- A finger knob for setting temperature or speed on a laboratory instrument. It turns endlessly against detents of 10 to 20 N mm, and is pressed to confirm.
- Fits a 6 mm encoder shaft with a flat, 4.5 mm across. Measured from the panel's face, the flat starts at 0.5 mm and the shaft ends at 13.5 mm.
- Pressing moves it 0.5 mm toward the panel, which it must not touch.
- A display window begins 24 mm from the shaft's axis and must stay in view.
- It goes on by hand, without tools or loose parts, and must not work loose on a machine that shakes.
- Wiped with ethanol. 1,600 a year, two to a machine.

With 1,600 identical knobs a year, a small injection mould is justified, and PBT gives a push fit some spring and withstands ethanol. The knob is 21 mm across at the skirt and 14 mm high. It leaves the display clear and needs 1 to 2 N at the rim to pass a detent.

It is a shell with 2 mm walls round a separate hub. The hub wall is only about 1.3 mm where it meets the 2 mm top, which limits sink marks. Outside and inside taper for release, and the top edge is rounded to 1.5 mm.

The bore is D-shaped and 12 mm deep, so with the shaft's end against the roof the skirt stands 1.5 mm off the panel, or 1 mm when pressed. Its lower half is 0.1 to 0.2 mm wide of the shaft all round and guides it in. The upper half is 0.02 mm tight, and two small ribs bite 0.1 to 0.3 mm into the space of the flat. They crush to fit each shaft, take up its tolerance and keep the knob on.

The push fit rules out ABS, the usual choice for a knob. The tight bore stretches the hub by about 0.7% for good (0.02 mm on a radius of 3 mm), the ribs add to that, and ethanol that creeps under the skirt can crack ABS under lasting strain, which would let the knob work loose. PBT shrinks more in the mould, by 1.5 to 2% against about 0.5% for ABS, so the mould is cut larger to suit. The pin that forms the bore starts slightly thick and is ground to size after the first mouldings, as half a percent of 6 mm is 0.03 mm, most of the bore's 0.04 mm of grip across the shaft. The model below gives the sizes after shrinkage.

The model, in CadQuery:

```python
"""Dial, moulded in PBT; sizes are those after shrinkage. The origin is on the shaft's axis at the foot of the skirt, 1.5 mm out from the panel's face; z points away from the panel."""

import math

import cadquery as cq

DRAFT = 1
DIAL_D = 21
DIAL_H = 14
DIAL_WALL = 2
HUB_WALL = 1.2
SHAFT_D = 6
SHAFT_FLAT = 4.5

hollow = DIAL_H - DIAL_WALL


def d_profile(workplane, play):
    """The shaft's D section, grown by play all round."""
    r = SHAFT_D / 2 + play
    flat = SHAFT_FLAT - SHAFT_D / 2 + play
    y = math.sqrt(r**2 - flat**2)
    return workplane.moveTo(flat, -y).lineTo(flat, y).threePointArc((-r, 0), (flat, -y)).close()


dial = (
    cq.Workplane(obj=cq.Solid.makeCone(DIAL_D / 2, DIAL_D / 2 - 0.5, DIAL_H))
    .faces(">Z")
    .edges()
    .fillet(1.5)
    .cut(cq.Workplane(obj=cq.Solid.makeCone(DIAL_D / 2 - DIAL_WALL, DIAL_D / 2 - DIAL_WALL - 0.5, hollow)))
)

# the hub follows the shaft's flat
hub_foot = d_profile(cq.Workplane("XY"), HUB_WALL)
hub = d_profile(
    hub_foot.workplane(offset=hollow),
    HUB_WALL + hollow * math.tan(math.radians(DRAFT / 2)),
).loft(combine=False)
dial = (
    dial.union(hub)
    .edges(cq.selectors.BoxSelector((-DIAL_D, -DIAL_D, hollow - 0.1), (DIAL_D, DIAL_D, hollow + 0.1)))
    .fillet(0.6)
)

for play, depth, taper in ((0.2, hollow / 2, DRAFT), (-0.02, hollow, 0)):  # a lead-in, then the grip
    dial = dial.cut(d_profile(cq.Workplane("XY"), play).extrude(depth, taper=taper))

# crush ribs, from 0.1 to 0.3 into the flat
rib = cq.Solid.makeCone(0.4, 0.6, hollow / 2)
rib_x = SHAFT_FLAT - SHAFT_D / 2 + 0.3
for y in (-1.5, 1.5):
    dial = dial.union(cq.Workplane(obj=rib).translate((rib_x, y, hollow / 2)))

result = dial
```
